Two trays in a wafer polisher each have a pedestal on a 20 mm stem that rises 30 mm through a wet basin, and each stem needs a fixed guard that keeps rinse water and slurry (pH 2 to 11, up to 60 °C) out of the air cylinder below. Measured from the top of the basin's 30 mm polypropylene floor, the guard passes a 32 mm bore in a flat land 50 mm across and locates the basin in the steel deck beneath, whose bore is 32 mm at one tray and 36 mm at the other, 290 mm away; from the first tray outwards, the warm basin outgrows the deck by 0.5 %. The pedestal's skirt, 50 mm inside, ends 3 mm above the floor when down and 33 mm when up, its plate comes down to 47 mm, the basin's walls are 28 mm high, and 50 guards are needed a year.

The guard has to seal to a polypropylene floor, so I turn it from polypropylene rod and weld it on. Its 44 mm head leaves 3 mm of the land all round for the weld, and 3 mm a side inside the skirt.

The head is 37 mm high. With the pedestal up, the skirt still overlaps it by 4 mm; with the pedestal down, the plate clears it by 10 mm. It also stands 9 mm above the basin's walls, so a blocked drain spills over them before water reaches the stem.

The 31.95 mm shank passes the floor and enters the deck by 8 mm. In the 32 mm bore it centres the basin. At the other tray the warm basin moves 290 × 0.005 = 1.5 mm, and the 36 mm bore leaves the shank 2 mm a side. The stem stays with the deck, so the guard's own bore is 24 mm, which also gives 2 mm a side.

CAD program (build123d, mm):

```python
"""Stem collar. Its shank passes the basin's floor, and is the tray's pilot in the deck."""

from build123d import *

BASIN_FLOOR = 30
STEM_D = 20
STEM_COLLAR = (44, 37)
TRAY_PILOT_D, TRAY_PILOT, TRAY_ROOM = 32, 8, 4  # the unload tray is centred in the deck; the load tray has room to move with the basin


def steps(z, *lands):
    """The (diameter, z) points of a stepped profile that starts at z; each land is (diameter, z of its end)."""
    points = []
    for d, end in lands:
        points += [(d, z), (d, end)]
        z = end
    return points


def turned(outside, inside=None, edge=0.5):
    """A profile of (diameter, z) points revolved about z, its square outer edges chamfered. inside: a bore, or a profile."""
    if not isinstance(inside, list):
        inside = steps(outside[0][1], (inside or 0, outside[-1][1]))
    points = [Vector(d / 2, z) for d, z in (*outside, *reversed(inside))]
    profile = []
    for before, point, after in zip(points[-1:] + points, points, points[1:] + points[:1]):
        a, b = point - before, after - point
        square = edge and point.X > 0 and min(a.length, b.length) > 2.5 * edge and a.normalized().cross(b.normalized()).Z > 0.999
        profile += [point - a.normalized() * edge, point + b.normalized() * edge] if square else [point]
    with BuildSketch(Plane.XZ) as section:
        Polygon(*profile, align=None)
    revolve(section.sketch, Axis.Z)


with BuildPart() as collar:
    turned(steps(-BASIN_FLOOR - TRAY_PILOT, (TRAY_PILOT_D - 0.05, 0), STEM_COLLAR), STEM_D + TRAY_ROOM)

result = collar.part
```
